This housing bends ±125° in the fork of a 10 kg robot's forearm and encloses two greased mitre gears, 32 mm across, one on the bend axis y and one on the tool axis x. From their crossing:

- At y = −31, a reducer output, 46 mm across, drives it with up to 51 N m through six M4 screws on a 32 mm circle and a 4 mm dowel at radius 16, midway between two of them. The screws enter from the gear side; heads and seals are 5 mm high.
- From y = 22 to 34 sit a 40 × 52 × 7 bearing and a 52 mm seal.
- At x = 81, a 90 mm ring takes six M4 on an 81 mm circle, at ±11°, 90°, 169°, 191° and 270° from +y toward +z, and a 4 mm dowel on the same circle at 135°. It holds a reducer with a 72 mm flange, 10 mm deep with its screws, and a 54 mm body with an O-ring at x = 64.

The fork's cheeks are 94 mm apart, its bosses 74. A 4 mm pin through the fork's bearing side, at x = 31.5 and z = 0, sets the bend's zero. Grease must be renewable. 300 a year.

Hollow, rounded and needed 300 times a year, the body suits a sand casting with one core. A356, heat-treated to T6, keeps the weight at the arm's end low.

The gear room is bored to 48 mm from the bearing side and stops at y = −24. That leaves a 7 mm floor against the bend reducer, so grease cannot pass. Screw heads end at y = −19, clear of the gear, which sweeps to about −16. The dowel hole is blind for the same reason. The price is that the two bend seats cannot be bored in one pass.

The bearing and seal share one bore, 12 mm deep. The nose is bored to 72 mm, also 12 deep, followed by a 54.1 mm bore, 13 mm deep, for the O-ring. The core's relief and the lead-in leave about 11 mm of it as a full land. Its M4 threads lie mid-wall in the 9 mm rim.

Side bosses end at y = ±34, 3 mm from the fork, with flats cut round them to clear its bosses. Two M6 ports let grease in and out, and a 4 mm hole beside the bearing takes a zero pin.

CAD program (build123d, mm):

```python
"""Wrist body."""

import math
from collections import namedtuple
from functools import cache
from build123d import *

STOCK = 2.5
DRAFT = 1.5
LEAST_DRAFT = 1.1
LEAD = 0.5
WIDE_PLAY = 0.1
TIGHT = 0.02
PITCH = {3: 0.5, 4: 0.7, 5: 0.8, 6: 1, 8: 1.25, 10: 1.5, 12: 1.75, 14: 2, 16: 2}
TAP_DRILL = {3: 2.5, 4: 3.3, 5: 4.2, 6: 5, 8: 6.8, 10: 8.5, 12: 10.2, 14: 12, 16: 14}
CLEAR = {3: 3.4, 4: 4.5, 5: 5.5, 6: 6.6, 8: 9, 10: 11, 12: 13.5, 14: 15.5}
COUNTERBORE = {3: 6.5, 4: 8, 5: 10, 6: 11, 8: 15, 10: 18, 14: 24}
FORK_R = 45
FORK_Y = 56
FORK_BOSS_Y = 37
WRIST_R = 43
WRIST_BOSS_R = 35
WRIST_Y = 34
NOSE_D = 90
NOSE_FACE = 81
Reducer = namedtuple("Reducer", "flange flange_t pilot rear front output output_z circle count screw out_circle out_count out_screw")
J5_REDUCER = Reducer(70, 6, 56, 18, 6, 46, -25, 63, 8, 3, 32, 6, 4)  # flat strain wave, size 20
J6_REDUCER = Reducer(72, 7, 58, 26, 28, 50, 32, 65, 6, 3, 40, 4, 4)
WRIST_BEARING = (40, 52, 7)
WRIST_SEAL = (40, 52, 5)
J6_BODY_D = 54
J6_LAND_L = 13
WRIST_FLOOR, WRIST_WAY, NOSE_CIRCLE, NOSE_ANGLES, NOSE_BORE_L = 24, 48, 81, (-11, 11, 90, 169, 191, 270), 12
ZERO_W = 4
J5_ZERO_R = 31.5


def polar(r, angle, at=(0, 0)):
    return at[0] + r * math.cos(math.radians(angle)), at[1] + r * math.sin(math.radians(angle))


def ring(d, count, start=0, at=(0, 0)):
    return [polar(d / 2, start + 360 * k / count, at) for k in range(count)]


def top(z, x=0, y=0):
    return Plane((x, y, z), (1, 0, 0), (0, 0, 1))


def near(y, x=0, z=0):
    return Plane((x, y, z), (1, 0, 0), (0, -1, 0))


def far(y, x=0, z=0):
    return Plane((x, y, z), (1, 0, 0), (0, 1, 0))


def front(x, y=0, z=0):
    return Plane((x, y, z), (0, 1, 0), (1, 0, 0))


def rear(x, y=0, z=0):
    return Plane((x, y, z), (0, 1, 0), (-1, 0, 0))


def polygon(points):
    """A face through corners (x, y) or (x, y, corner radius)."""
    face = Face(Wire.make_polygon([p[:2] for p in points]))
    for x, y, *radius in points:
        if radius:
            face = face.fillet_2d(radius[0], [face.vertices().sort_by_distance((x, y, 0))[0]])
    return face if face.normal_at().Z > 0 else -face


def circle(d, at=(0, 0)):
    return Face(Wire.make_circle(d / 2, top(0, *at)))


def turned(profile, plane=Plane.XY, mode=Mode.ADD):
    """Revolves a profile of (radius, height) about the plane's normal."""
    return revolve(plane * (Plane.XZ * polygon(profile)), Axis(plane.origin, plane.z_dir), mode=mode)


def prism(outline, plane, height, mode=Mode.ADD, taper=0):
    return extrude(plane * outline, height, dir=plane.z_dir, taper=taper, mode=mode)


def pad(outline, plane, height, edge=0, mode=Mode.ADD, draft=DRAFT):
    """A drafted boss or pocket of a casting, with a rounded top edge."""
    with BuildPart() as boss:
        extrude(outline, height, dir=(0, 0, 1), taper=draft)
        if edge:
            fillet(boss.faces().sort_by(Axis.Z)[-1].edges(), edge)
    return add(plane * boss.part, mode=mode)


def lean(height):
    return height * math.tan(math.radians(DRAFT))


Holes = namedtuple("Holes", "face spots d depth kind sink", defaults=("tap", 0))
Seat = namedtuple("Seat", "face steps")


def drilled(*groups):
    tools = []
    for holes in groups:
        steps = [(COUNTERBORE[holes.d], holes.sink)] if holes.sink else []
        steps.append((CLEAR[holes.d] if holes.kind == "clear" else holes.d, holes.depth))
        if holes.kind == "tap":
            steps.append((TAP_DRILL[holes.d], holes.depth + 3 * PITCH[holes.d]))
        tool = stepped(steps, 0)
        tools += [holes.face.location * Pos(x, y) * tool for x, y in holes.spots]
    add(tools, mode=Mode.SUBTRACT)


def bored(*seats):
    add([face.location * stepped(steps, LEAD) for face, steps in seats], mode=Mode.SUBTRACT)


def stepped(steps, lead):
    """What a stepped hole takes away, below z = 0."""
    profile, above = [(0, 0), (steps[0][0] / 2 + lead, 0)] if lead else [(0, 0)], lead
    for d, depth in steps:
        profile += [(d / 2, -above), (d / 2, -depth)]
        above = depth
    return Solid.revolve(Plane.XZ * polygon([*profile, (0, -above)]), 360, Axis.Z)


def faced(*planes):
    for plane in planes:
        split(bisect_by=plane, keep=Keep.BOTTOM)


def drafted(*faces):
    """Slopes faces that stand across a parting at y = 0 away from it."""
    faced(*(Plane(face.origin, z_dir=face.z_dir + Vector(0, side * math.tan(math.radians(LEAST_DRAFT)), 0)) for face in faces for side in (1, -1)))


def spot_faced(face, outline, height=2 * STOCK):
    prism(outline, face, height, Mode.SUBTRACT)


FORK_SIDES = near(-FORK_Y), far(FORK_Y)
FORK_ZERO = Holes(FORK_SIDES[1], [(J5_ZERO_R, 0)], ZERO_W, FORK_Y - FORK_BOSS_Y + 1, "ream")
J5_OUT_SEAT = Seat(near(-WRIST_Y), [(J5_REDUCER.output, WRIST_Y - FORK_Y - J5_REDUCER.output_z)])
J5_OUT_HOLES = Holes(near(-WRIST_Y), ring(J5_REDUCER.out_circle, J5_REDUCER.out_count), 4, WRIST_Y - WRIST_FLOOR + 1, "clear")
J5_DOWEL = Holes(J5_OUT_HOLES.face, [polar(J5_REDUCER.out_circle / 2, 30)], 4, 7, "ream")  # blind, so that no grease gets through
WRIST_ZERO = Holes(far(WRIST_Y), FORK_ZERO.spots, ZERO_W, 6, "ream")
WRIST_GREASE = [Holes(face, [(0, 0)], 6, WRIST_R - WRIST_WAY / 2 + 1, "tap through") for face in (top(WRIST_R), rear(2 - WRIST_R))]  # for the mitre gears
WRIST_BEARING_Y = WRIST_Y - WRIST_SEAL[2] - WRIST_BEARING[2]
WRIST_BEARING_SEAT = Seat(far(WRIST_Y), [(WRIST_BEARING[1] - TIGHT, WRIST_Y - WRIST_BEARING_Y), (WRIST_WAY, WRIST_Y + WRIST_FLOOR)])  # the seal and the bearing, then the gears' room
NOSE_SEAT = Seat(front(NOSE_FACE), [(J6_REDUCER.flange, NOSE_BORE_L)])
NOSE_LAND = Seat(front(NOSE_FACE - NOSE_BORE_L), [(J6_BODY_D + WIDE_PLAY, J6_LAND_L)])
NOSE_TAPS = Holes(front(NOSE_FACE), [polar(NOSE_CIRCLE / 2, a) for a in NOSE_ANGLES], 4, 12)
NOSE_DOWEL = Holes(front(NOSE_FACE), [polar(NOSE_CIRCLE / 2, 135)], 4, 5, "ream")


@cache
def wrist_form():
    with BuildPart() as form:
        turned([(0, -WRIST_R + 3), (WRIST_R - 2, -WRIST_R + 2, 36), (NOSE_D / 2, NOSE_FACE + STOCK), (0, NOSE_FACE + STOCK)], front(0))
        drafted(front(NOSE_FACE + STOCK))
        for side in (near, far):
            pad(circle(2 * FORK_R + 7), side(0).offset(WRIST_Y - 1), 15, mode=Mode.SUBTRACT, draft=-10)
        reach = WRIST_Y + STOCK
        turned([(0, reach), (WRIST_BOSS_R - lean(reach), reach, 2), (WRIST_BOSS_R, 0), (WRIST_BOSS_R - lean(reach), -reach, 2), (0, -reach)], near(0))
    return form.part


@cache
def wrist_room():
    with BuildPart() as room:
        r, land, seat, step = WRIST_WAY / 2 - STOCK, J6_BODY_D / 2 - STOCK, J6_REDUCER.flange / 2 - STOCK, NOSE_FACE - NOSE_BORE_L
        turned([(0, 0), (r - 1, 0), (r - 1, 36), (30, 47), (30, step - J6_LAND_L - 1), (land, step - J6_LAND_L + 3), (land, step + STOCK), (seat, step + STOCK),
                (seat, NOSE_FACE + 5), (0, NOSE_FACE + 5)], front(0))
        turned([(0, -WRIST_FLOOR + STOCK), (r, -WRIST_FLOOR + STOCK, 2), (r, WRIST_Y + STOCK), (0, WRIST_Y + STOCK)], far(0))
    return room.part


with BuildPart() as body:
    add(wrist_form())
    add(wrist_room(), mode=Mode.SUBTRACT)
    faced(NOSE_SEAT.face)
    for seat in (J5_OUT_SEAT, WRIST_BEARING_SEAT):
        spot_faced(seat.face, circle(2 * WRIST_BOSS_R + 2))
    bored(J5_OUT_SEAT, WRIST_BEARING_SEAT, NOSE_SEAT)
    bored(NOSE_LAND)
    drilled(J5_OUT_HOLES, J5_DOWEL, NOSE_TAPS, NOSE_DOWEL, WRIST_ZERO, *WRIST_GREASE)

result = body.part
```
